Between the skirt and the torso of a robot figure a belt has to close the gap so that spilt drinks run down outside; it is made in halves that meet at the sides, 400 a year. Measured from the floor and the figure's axis, the skirt's top edge is at 822 mm, an oval of about 127 mm half width and 101 mm half depth, the same to front and back. On the skirt's front lies a 2 mm apron, whose top edge at 814 mm the belt must not cover. The torso's lower edge is at 886 mm; inside it has about 126 mm half width and is 97.4 mm deep to the front and 96.6 to the back. It is in halves too, and they come off level, one forward and one to the rear, without disturbing the belt.

Water sheds when each piece laps over the one below. So the band's lower lip runs 8 mm down outside the skirt, with 0.4 mm for adhesive at its lower edge, which narrows to almost nothing at the sides about 2 mm below the skirt's edge; the open half springs enough to go on there. Its upper edge is a collar that stands 14 mm up inside the torso, so that the torso's halves pull away. At the torso's lower edge about 0.5 mm is free behind, the tightest place, 0.9 at the sides and 1.3 in front. That is little for formed shells, so the first set has to be tried for rubbing. Between them the band swells to 139 mm half width, which makes it read as a belt and carries drips out past the skirt's edge.

The skirt is alike in front and behind there, so one half serves both places, turned round, and one tool makes all 400.

Plain halves only butt: a slit of 0.15 mm runs down each side with nothing behind it above the skirt, and some of a spilt drink gets in. So each half has an ABS rib behind one end, 8 mm wide and 6 mm deep, cut from sheet to the band's inside. It stands from 822.4 mm, just clear of the skirt's edge, up to 900. It is the same end on every half, so that with one half turned round there is a rib behind each seam. Half the rib's width is bonded into its own half, with up to 0.8 mm of methacrylate adhesive. The other 4 mm reach past the seam, and the other half slips over them level, with about 0.4 mm to spare at the tightest. A drink that enters the slit meets the rib and runs down and out over the skirt. The rib is a baffle, not a seal.

The half itself is vacuum-formed in ABS, sawn off at both edges and painted. The wall is drawn 2 mm thick. Round the half oval the sheet is stretched from about 275 mm to 415, which leaves two thirds of its thickness at best, so it must start at 3 mm or more. The thin wall is enough because the band carries nothing: the skirt backs only its lip, and the double curve stiffens the rest. The sides have 2 degrees of draft at the seam. The swelling is no undercut, since the half pulls off its tool level, not upward.

CAD program (build123d, mm):

```python
"""Waistband."""

import functools
import math
from build123d import *

X, Y, Z = Vector(1, 0, 0), Vector(0, 1, 0), Vector(0, 0, 1)
GLUE = 0.2
SEAM = 0.15
ARCH_POINTS = 21
DRAFT = 2
PANEL_WALL = 2
RIB_T, RIB_DEEP, RIB_GAP = 8, 6, 4 * GLUE  # a rib lies behind each seam; the gap is adhesive in its own half and play in the other
SKIRT_TOP = 822
TORSO_Z = 886
SKIRT_ROWS = [  # z, half width, depth to the back and to the front, fullness of the front
    (85, 265, 265, 351, 2.2), (180, 261, 261, 345, 2.18), (260, 256, 255, 330, 2.13), (340, 250, 246, 307, 2.08), (420, 241, 233, 278, 2.04), (500, 227, 215, 243, 2.01),
    (580, 207, 191, 205, 2), (665, 181, 160, 163, 2), (725, 159, 136, 136, 2), (785, 139, 113, 113, 2), (845, 120, 94, 94, 2)]
WAIST_LIP, WAIST_COLLAR = 8, 14  # the waistband laps over the skirt by its lip and under the torso by its collar, like roof tiles
WAIST_Z, WAIST_TOP = SKIRT_TOP - WAIST_LIP, TORSO_Z + WAIST_COLLAR
WAIST_ROWS = [(831, 131, 105), (842, 135, 109), (856, 137, 111), (871, 135, 108), (880, 128, 100), (887, 122, 93), (895, 121, 92), (912, 121, 92)]  # inside sizes


def room(x0, x1, y0, y1, z0, z1):
    return Solid.make_box(x1 - x0, y1 - y0, z1 - z0, Plane((x0, y0, z0)))


def flowing(rows, count, span):
    """Rows at even steps, on curves that pass through the given ones and never overshoot; the first span figures of a row are lengths."""
    steps = [math.dist(a[:span], b[:span]) for a, b in zip(rows, rows[1:])]
    rates = [[(v - u) / h for u, v in zip(a, b)] for a, b, h in zip(rows, rows[1:], steps)]
    slopes = [rates[0], *([2 * p * q / (p + q) if p * q > 0 else 0 for p, q in zip(a, b)] for a, b in zip(rates, rates[1:])), rates[-1]]
    out = []
    for i in range(count):
        s, k = i * sum(steps) / (count - 1), 0
        while k < len(steps) - 1 and s > steps[k]:
            s, k = s - steps[k], k + 1
        t, h = s / steps[k], steps[k]
        out.append([(1 + 2 * t) * (1 - t) ** 2 * a + t * (1 - t) ** 2 * h * p + t * t * (3 - 2 * t) * b + t * t * (t - 1) * h * q
                    for a, b, p, q in zip(rows[k], rows[k + 1], slopes[k], slopes[k + 1])])
    return out


def arch(centre, across, out, full=2):
    """Points of half a section, from -across over out to +across. full: 2 is an ellipse, 3 fuller. The sides lean in by the draft."""
    points = []
    for k in range(ARCH_POINTS):
        c, s = -math.cos(k * math.pi / (ARCH_POINTS - 1)), math.sin(k * math.pi / (ARCH_POINTS - 1))
        r = (abs(c) ** full + abs(s) ** full) ** (-1 / full)
        lean = math.tan(math.radians(DRAFT)) * r * s * (1 - r * s) * out.length / across.length
        points.append(centre + across * (r * c * (1 - lean)) + out * (r * s))
    return points


def half_body(arches, inset=0.0, past=0.0, shut=False):
    """The solid lofted through arches, its skin moved in by inset and carried on by past beyond the parting plane. shut: the ends move in too."""
    pull = (arches[0][ARCH_POINTS // 2] - (arches[0][0] + arches[0][-1]) / 2).normalized()
    last, wires = len(arches) - 1, []
    hand = math.copysign(1, (arches[1][0] - arches[0][0]).cross(arches[0][-1] - arches[0][0]).dot(pull))
    for i, row in enumerate(arches):
        points = []
        for k, point in enumerate(row):
            along = arches[min(i + 1, last)][k] - arches[max(i - 1, 0)][k]
            around = row[k + 1] - row[k - 1] if 0 < k < ARCH_POINTS - 1 else pull * (1 if k == 0 else -1)
            move = along.cross(around).normalized() * (-hand * inset)
            if i in (0, last):
                inward = (row[-1] - row[0]).cross(pull).normalized() * (hand if i == 0 else -hand)
                move += inward * (inset * shut - move.dot(inward))
            points.append(point + move)
        flare = (row[-1] - row[0]).normalized() * (past * math.tan(math.radians(DRAFT)))
        feet = [points[-1], *([points[-1] - pull * past + flare, points[0] - pull * past - flare] if past else []), points[0]]
        wires.append(Wire([Edge.make_spline(points, parameters=list(range(ARCH_POINTS))), *(Edge.make_line(p, q) for p, q in zip(feet, feet[1:]))]))
    return Solid.make_loft(wires)


PAST = 12  # how far bodies and forming tools run on beyond a parting plane
FAR = 400  # outside every shell


def half_room(side, x, z0, z1, gap=SEAM / 2):
    """What is kept of a front (-1) or back (1) shell."""
    return room(-x, x, *sorted((side * gap, side * FAR)), z0, z1)


def waist_rows():
    """The band's inside: z, half width and depth."""
    skirt = flowing(SKIRT_ROWS, 400, 3)
    lip = [min(skirt, key=lambda row: abs(row[0] - WAIST_Z - k * WAIST_LIP)) for k in (-2, -1, 0, 1)]
    return flowing([(z, a + 2 * GLUE, b + 2 * GLUE) for z, a, b, *_ in lip] + WAIST_ROWS, 36, 1)


@functools.cache
def waist_body(inset=0.0):
    """What the front half of the waistband encloses."""
    return half_body([arch(Z * z, X * a, Y * -b) for z, a, b in waist_rows()], inset, PAST + inset)


def seam_strip(out, deep, y0, y1, trim=0.0):
    """A strip cut flat along the band's inside at the seam on +x; its outer edge lies so far out from there."""
    outer = [Vector(a + out, y0, z) for z, a, _ in waist_rows()]
    inner = [point - X * deep for point in outer[::-1]]
    outline = Wire([Edge.make_spline(outer), Edge.make_line(outer[-1], inner[0]), Edge.make_spline(inner), Edge.make_line(inner[-1], outer[0])])
    with BuildPart() as strip:
        add(Solid.extrude(Face(outline), Y * (y1 - y0)))
        add(room(0, 300, y0 - 1, y1 + 1, SKIRT_TOP + 2 * GLUE + trim, WAIST_TOP - trim), mode=Mode.INTERSECT)
    return strip.part


# The rib is a piece of sheet, drawn as one with its half by the adhesive between them
rib = seam_strip(-RIB_GAP, RIB_DEEP, -RIB_T / 2, RIB_T / 2)
bond = seam_strip(PANEL_WALL / 2, PANEL_WALL + RIB_GAP, 0.5 - RIB_T / 2, -0.5, 0.5)


with BuildPart() as band:
    add(waist_body(-PANEL_WALL))
    add(waist_body(), mode=Mode.SUBTRACT)
    add(half_room(-1, 300, WAIST_Z + GLUE, WAIST_TOP), mode=Mode.INTERSECT)
    add(bond)
    add(rib)

result = band.part
```
